600 of these are needed a year, two per helicopter. Each turns a main rotor blade's grip about its own length, pushed by a link with a ball end.

Datum: x runs along the blade's pitch axis, outward from the mast's axis; y is square to it, in the plane of rotation.

- Grip: a flat at y = −12, from x = 26.5 to 58, only 10 mm wide, with M3 threads at x = 40 and 51.
- Link ball: centre at x = 0, y = −36. Its seat is 6 mm from the centre, on the outboard side, and its M3 screw lies parallel to x and enters from the ball's side.
- Hub: a fixed barrel, 28 mm in diameter on the pitch axis, ends at x = 25. The part swings ±16.5° round it.
- Load: up to 262 N at the ball, square to the x-y plane, with the servos stalled.
- Outdoors, in pesticide mist.

The ball sits inboard of the grip, so the arm has to reach back round the hub. I mill it as one flat profile from 8 mm thick 7075-T6, which fits on the 10 mm flat of the grip.

From a foot 6 mm thick, the arm slants inward and passes the end of the hub's barrel with about 1 mm of air. That gap stays the same through the whole swing, because the barrel is round about the pitch axis. The tip ends in a face at x = 6, where the ball seats, with an M3 hole through 8 mm of metal.

The foot's first pin hole, at x = 34.5, is the weak section: 262 × 34.5 = 9,000 N mm on a section of 6 x 8 mm less the 3 mm hole gives about 150 MPa. In bending alone that is less than a third of the alloy's yield strength, at a load that occurs only with stalled servos. Large radii ease the two inner corners of the slanting part.

The two screws alone would not hold that load. They stand only 11 mm apart and hold by friction: the first would have to take 262 × 51 / 11 = 1,215 N, but fully tightened, at about 3,500 N and a friction of 0.15, it holds only some 525 N. The foot would slip by the 0.2 mm of play round each screw and turn the blade by up to 2.6°. So two dowel pins, 3 x 8 mm, at x = 34.5 and 45.5, take the load. They are pressed 4 mm deep into the foot and are a push fit 4 mm deep in the grip's flat. The first pin takes 262 × 45.5 / 11 = 1,084 N, some 150 MPa in shear, and 0.02 mm of play in the grip's holes lets the blade turn by only about 0.1°. The foot's pin holes run right through, so that a pin can be driven out.

I ask the grip's designer for the two matching holes, 3.02 mm in diameter and 4.5 mm deep, on the middle line of the flat.

The model, in FreeCAD:

```python
"""Pitch arm. The link's bolt lies along the blade, so that the whole pitch range turns about it."""

import math

import FreeCAD as App
import Part
from FreeCAD import Vector

X, Y, Z = Vector(1, 0, 0), Vector(0, 1, 0), Vector(0, 0, 1)
CLEAR = {3: 3.4, 4: 4.5, 5: 5.5, 6: 6.6}  # ISO 273 medium
ARM_FLAT, ARM_SCREWS = 12, (40, 51)
ARM_PINS, DOWEL_TIGHT = (34.5, 45.5), 2.98  # dowel pins 3 x 8, pressed into the foot and a push fit in the grip
PITCH_R = 36
BALL_STAND = 6


def outline(points):
    """A face through corners (x, y) or (x, y, radius)."""
    corners = [Vector(p[0], p[1], 0) for p in points]
    starts, ends, arcs = [], [], []
    for i, p in enumerate(points):
        corner = corners[i]
        if len(p) == 2:
            starts.append(corner)
            ends.append(corner)
            arcs.append(None)
            continue
        radius = p[2]
        back = (corners[i - 1] - corner).normalize()
        ahead = (corners[(i + 1) % len(corners)] - corner).normalize()
        half = back.getAngle(ahead) / 2
        setback = radius / math.tan(half)
        start, end = corner + back * setback, corner + ahead * setback
        middle = corner + (back + ahead).normalize() * (radius / math.sin(half) - radius)
        starts.append(start)
        ends.append(end)
        arcs.append(Part.Arc(start, middle, end).toShape())

    edges = []
    for i, arc in enumerate(arcs):
        if arc:
            edges.append(arc)
        edges.append(Part.LineSegment(ends[i], starts[(i + 1) % len(starts)]).toShape())
    return Part.Face(Part.Wire(edges))


def hole(d, at, along, depth):
    return Part.makeCylinder(d / 2, depth, Vector(*at), along)


ARM_FOOT = 6

face, foot = BALL_STAND, -ARM_FLAT - ARM_FOOT
profile = outline([(30, -ARM_FLAT), (56, -ARM_FLAT), (56, foot, 1.5), (34, foot, 5.5), (face + 8, 4 - PITCH_R, 6), (face + 8, -PITCH_R - 4.5, 1), (face, -PITCH_R - 4.5, 1),
                   (face, 8 - PITCH_R, 4)])
arm = profile.translated(Z * -4).extrude(Z * 8)
arm = arm.cut(hole(3, (face, -PITCH_R, 0), X, 8))
for x in ARM_SCREWS:
    arm = arm.cut(hole(CLEAR[3], (x, foot, 0), Y, ARM_FOOT))
for x in ARM_PINS:
    arm = arm.cut(hole(DOWEL_TIGHT, (x, -ARM_FLAT, 0), Y * -1, ARM_FOOT + 2))  # right through, also where the arm thickens

result = arm
Part.show(result)
```
